- Joins one edge of a robot's sliding door to its guide carriage and drive belt; one on each side.
- Datum: carriage centre, door shut; y rearward, z up.
- Carriage: M3 threads at (±10, ±10); sides at y ±13.5.
- Door: a tongue outside the bracket, M3 screws from outside at y −54, z −95, −48 and −1.
- Belt clamp, on the inner face: screws at y 74, z −22 and −4. The belt's teeth have 5 mm pitch, and the door must hang level.
- Two proximity switches, on one side of the robot: one needs steel at (−30, 3) when shut, the other at (−30, −13) from the lowered carriage when 280 lower. Another door's switch then faces (−30, −43), where there must be none.
- Room across: 3.5 mm.
- Load: 25 N from the belt at y 81, against an obstacle at y −153.
- 2,000 a year.

Everything to be joined lies in one plane with 3.5 mm of room, so the bracket is flat: 2 mm DC01, laser cut and zinc plated. One shape serves both sides. The steel also gives the proximity switches their target.

The load tries to tip the door: 25 N over 234 mm is 5.9 N m. Screws in clearance holes could slip, so two 3 mm dowels bear on the carriage's sides, one behind its top and one in front of its foot. In closing, with 26 mm between their heights, each takes about 225 N; in opening, the carriage screws' friction must hold. The dowels' holes are reamed for a press fit.

The arm to the belt is 32 mm high; even 50 N on it gives only 8 MPa. The clamp's screws sit in slots with 5 mm of travel, one tooth, so each side can be set level.

A strip 16 mm wide runs down to the door screws, with clinch nuts for threads. The sheet beside it is cut away, clear of the other door's switch.

The model, in OpenSCAD:

```openscad
// Upper door bracket.

$fn = 96;

BRACKET_T = 2;
DOOR_SCREW_Y = -146;
UPPER_SCREWS_Z = [800, 847, 894];
CLEAR = 3.4;  // clearance holes
NUT_HOLE = 4.2;  // self-clinching nuts: shank
BOTH = [-1, 1];
RAIL_Y = -92;
CARRIAGE_PITCH = 20;
BELT_PITCH = 5;
TEETH = 20;
PITCH_R = TEETH * BELT_PITCH / (2 * PI);
GRIP_SCREWS = [for (z = [-9, 9]) [-7, z]];
CARRIAGE_W = 27;
DOWEL_D = 3;
DOWEL_DZ = 13;
DOWEL_HOLE = DOWEL_D - 0.02;

// shaft's y; heights of carriage and belt clamp when shut
SHAFT_Y = 5;
CARRIAGE_Z = 895;
GRIP_Z = 882;

CORNER_R = 0.9;
eps = 0.01;

outline = [
    [-153, 790], [-137, 790], [-137, 868], [-130, 876], [-108, 876],
    [-100, 866], [-4, 866], [-4, 898], [-66, 898], [-71, 913],
    [-108, 913], [-114, 904], [-153, 904]
];

function grid(dx, dy) = [for (i = BOTH, k = BOTH) [i * dx / 2, k * dy / 2]];

// Rounds outer and inner corners alike.
module rounded(r) {
    offset(r = -r) offset(r = 2 * r) offset(delta = -r) children();
}

module drill_at(points, d) {
    for (p = points)
        translate([p[0], p[1], -eps])
            cylinder(d = d, h = BRACKET_T + 2 * eps);
}

module carriage_screws() {
    translate([RAIL_Y, CARRIAGE_Z, 0])
        drill_at(grid(CARRIAGE_PITCH, CARRIAGE_PITCH), CLEAR);
}

// Behind the carriage's top and in front of its foot.
module dowels() {
    translate([RAIL_Y, CARRIAGE_Z, 0])
        drill_at([for (s = BOTH) [s * ((CARRIAGE_W + DOWEL_D) / 2 + 0.03), s * DOWEL_DZ]], DOWEL_HOLE);
}

module grip_screws() {
    translate([SHAFT_Y - PITCH_R, GRIP_Z, 0])
        for (p = GRIP_SCREWS)
            hull()
                drill_at([for (s = BOTH) [p[0], p[1] + s * BELT_PITCH / 2]], CLEAR);
}

// Joins carriage, belt clamp and door, and is the sensors' target. Its x and y are the robot's y and z;
// the centre of the upper door's carriage, when shut, lies at (-92, 895).
module door_bracket(outline, heights, d) {
    difference() {
        linear_extrude(BRACKET_T)
            rounded(CORNER_R) polygon(outline);
        carriage_screws();
        dowels();
        drill_at([for (z = heights) [DOOR_SCREW_Y, z]], d);
        grip_screws();
    }
}

door_bracket(outline, UPPER_SCREWS_Z, NUT_HOLE);
```
